Inside a robot's sheet metal tower, a fan must move air over a motor controller. This floor carries the fan. Datum: middle plane, axle line (rearward positive), top of the base plate.

- The tower's walls have inner faces 149 mm apart. Each has 3.4 mm holes at 60 and 113 mm rearward, 53 mm high, for M3 screws from outside.
- The screws at 113 mm also hold the cords of fold-down boxes, which pull outward with up to 75 N.
- The fan is 80 x 80 x 25 mm, with screws on a 71.5 mm square. It is centred 102 mm rearward, and a guard and screw heads add 4 mm.
- The controller's leads rise at 48 mm rearward; stay behind 52 mm.
- Devices begin 87 mm up, and leads below need the space up to 35 mm.
- The floor must slide in from the rear once the walls stand.
- The skirt stands behind the tower by then. Its upper edge is 49.5 mm up, and its inner face there 184.6 mm rearward; the floor comes in over it and is then lowered.
- Annual number: 500.

The floor has to slide between finished walls and then be pulled tight to them. It is a shallow tray of 1.5 mm galvanised steel, 148.4 mm wide, so 0.3 mm is free on each side. Its two flanges, 20 mm high, spring out against the walls when the screws are tightened.

Each flange has two 4.2 mm holes for pressed-in M3 nuts. A nut pressed in from inside is drawn into the sheet by the cord's 75 N, and can't fall out in service.

The underside is 40 mm up, so fan, guard and heads end near 71 mm, well below the devices. The front edge is at 54 mm, behind the rising leads. A 76 mm hole opens nearly the whole fan. The fan's screws go into tapped M3 holes; 1.5 mm gives three threads, enough for a light fan. A tapered tongue runs on to 180 mm at the rear, 4.6 mm short of the skirt's edge. The floor goes in 16 mm high, which clears that edge and keeps the screw heads below 87 mm.

Laser cutting and bending need no tool of its own.

CAD program (OpenSCAD, mm):

```openscad
// Fan floor. y runs rearward from the axle line; z is counted from the ground, and the top of the base plate is at z = 132.

$fn = 96;
eps = 0.01;

TOWER_X = 74.5;  // inner face of a tower wall
M3 = 3;
M3_CLINCH = 4.2;

TRAY_PLAY = 0.3;  // on each side, between the floor and a tower wall
TRAY_X = TOWER_X - TRAY_PLAY;
FLOOR_T = 1.5;
FLOOR_Y = [54, 156];
FLOOR_Z = 172;
FLOOR_SCREWS = [[60, 185], [113, 185]];
FAN = 80;
FAN_HOLES = 71.5;
FAN_Y = 102;

// Through a sheet that lies at z = 0.
module hole(d, deep = 6) {
    cylinder(d = d, h = deep, center = true);
}

// Section of a tray, drawn in from its outer faces by inset.
module tray_section(z, top, t, inset = 0) {
    x = TRAY_X - inset;
    hull() {
        for (sx = [1, -1])
            translate([sx * (TRAY_X - 2 * t), z + 2 * t])
                circle(r = 2 * t - inset);
        translate([-x, z + 3 * t])
            square([2 * x, top - z - 3 * t]);
    }
}

// A floor with two flanges, which its screws spring out against the tower walls.
module tray(ys, z, top, t) {
    translate([0, ys[1], 0])
        rotate([90, 0, 0])
            linear_extrude(ys[1] - ys[0])
                difference() {
                    tray_section(z, top, t);
                    tray_section(z, top + eps, t, t);
                }
}

module side_holes(places, d = M3) {
    for (sx = [1, -1], p = places)
        translate([sx * TRAY_X, p[0], p[1]])
            rotate([0, 90, 0])
                hole(d);
}

module tower_floor() {
    difference() {
        union() {
            tray(FLOOR_Y, FLOOR_Z, FLOOR_Z + 20, FLOOR_T);
            translate([0, 0, FLOOR_Z])
                linear_extrude(FLOOR_T)
                    polygon([[60, 150], [60, 156], [50, 180],
                             [-50, 180], [-60, 156], [-60, 150]]);
        }
        side_holes(FLOOR_SCREWS, M3_CLINCH);
    }
}

difference() {
    tower_floor();
    translate([0, FAN_Y, FLOOR_Z]) {
        hole(FAN - 4, $fn = 192);
        for (sx = [1, -1], sy = [1, -1])
            translate([sx * FAN_HOLES / 2, sy * FAN_HOLES / 2, 0])
                hole(M3);
    }
}
```
